Design the heated block that imitates a 360 W chip on a liquid-cooled test plate. Take the centre of its base as datum, y pointing to the back.

It heats an 86 x 48 mm footprint, long side along x, through a grease film. Four M4 pan screws, heads 8 mm across, go into the plate at x ±39, y ±27.5. The next block's centre is 90 mm away along x.

Three bought cartridge heaters, 7.96 mm across and 40 long, 120 W each, go in from the back. Each has two 2.2 mm leads, 2.6 mm apart. An M3 x 6 screw with a 9 mm washer, 0.8 thick, must stop each from being pulled out, and a heater has to be changeable with the block bolted down. A 1 mm thermocouple comes in from the front, is glued into the block and reads the block's base at the datum. The block runs at up to 80 °C. Quantity: 60 a year.

Heat has to spread evenly from three heaters into the base, so I mill the block from 6061-T6 bar, 16 mm high, with the bores 24 mm apart. They sit 10.5 mm up, which leaves 6.5 mm of metal below them.

The bores are reamed to 8 H7 for a thin grease film, and are 41 mm deep. A 5 mm vent runs on through the front face, to let out air and grease and to admit a punch behind a stuck heater.

The screws stand outside the 48 mm body, on four ears 8 mm wide, as wide as the screw heads. Full-height ears keep the outline one contour, and their 3.5 mm root radii let a 6 mm cutter through.

Each keeper thread lies 5 mm to the side of its bore and 5 mm below. The washer then laps 1.4 mm over the heater's end and clears the leads. A groove 1.2 mm wide and deep takes the thermocouple to the middle of the base.

The part in CadQuery (millimetres):

```python
"""Large block."""

import math
import cadquery as cq

SCREW_CLEAR = 4.5
BLOCK_W, BLOCK_H = 48, 16
LARGE_L = 86
EAR_W, EAR_SPAN, EAR_R, EAR_ROOT_R = 8, 64, 1.5, 3.5
EAR_PITCH_X, EAR_PITCH_Y = LARGE_L - EAR_W, 55
GROOVE = 1.2  # takes a thermocouple to the middle of a large block's base
HEATER_PITCH = 24
HEATER_D = 8
HEATER_Z = 10.5
BORE_DEPTH, VENT_D, DRILL_POINT = 41, 5, 140  # the vent lets air and grease out, and a punch in
LOCK_D = 3
KEEPER_DEPTH = 7
KEEPER_OFF = 5


def row(pitch, count, middle=0):
    return [middle + pitch * (i - (count - 1) / 2) for i in range(count)]


HEATER_XS = row(HEATER_PITCH, 3)
EAR_HOLES = [(x, y) for x in row(EAR_PITCH_X, 2) for y in row(EAR_PITCH_Y, 2)]
KEEPER_XS, KEEPER_Z = [x - math.copysign(KEEPER_OFF, x) for x in HEATER_XS], HEATER_Z - KEEPER_OFF

ears = (
    cq.Workplane("XY")
    .pushPoints([(x, 0) for x in row(EAR_PITCH_X, 2)])
    .rect(EAR_W, EAR_SPAN)
    .extrude(BLOCK_H)
)
block = (
    cq.Workplane("XY")
    .rect(LARGE_L - 2 * EAR_W, BLOCK_W)
    .extrude(BLOCK_H)
    .union(ears)
    .edges("(|Z) exc (>Y or <Y)")
    .fillet(EAR_ROOT_R)
    .edges("(|Z) and (>Y or <Y)")
    .fillet(EAR_R)
    .faces(">Z")
    .workplane(origin=(0, 0, 0))
    .pushPoints(EAR_HOLES)
    .hole(SCREW_CLEAR)
)

# heater bore, drill point and vent in one profile
point_depth = (HEATER_D - VENT_D) / 2 / math.tan(math.radians(DRILL_POINT / 2))
bore = (
    cq.Workplane("XY", origin=(0, BLOCK_W / 2, HEATER_Z))
    .polyline([
        (0, 0),
        (HEATER_D / 2, 0),
        (HEATER_D / 2, -BORE_DEPTH),
        (VENT_D / 2, -BORE_DEPTH - point_depth),
        (VENT_D / 2, -BLOCK_W),
        (0, -BLOCK_W),
    ])
    .close()
    .revolve(360, (0, 0), (0, 1))
)
for x in HEATER_XS:
    block = block.cut(bore.translate((x, 0, 0)))

keepers = (
    cq.Workplane("XZ", origin=(0, BLOCK_W / 2, 0))
    .pushPoints([(x, KEEPER_Z) for x in KEEPER_XS])
    .circle(LOCK_D / 2)
    .extrude(KEEPER_DEPTH)
)
groove = (
    cq.Workplane("XY")
    .center(0, -BLOCK_W / 2)
    .slot2D(BLOCK_W + GROOVE, GROOVE, 90)
    .extrude(GROOVE)
)

result = block.cut(keepers).cut(groove)
```
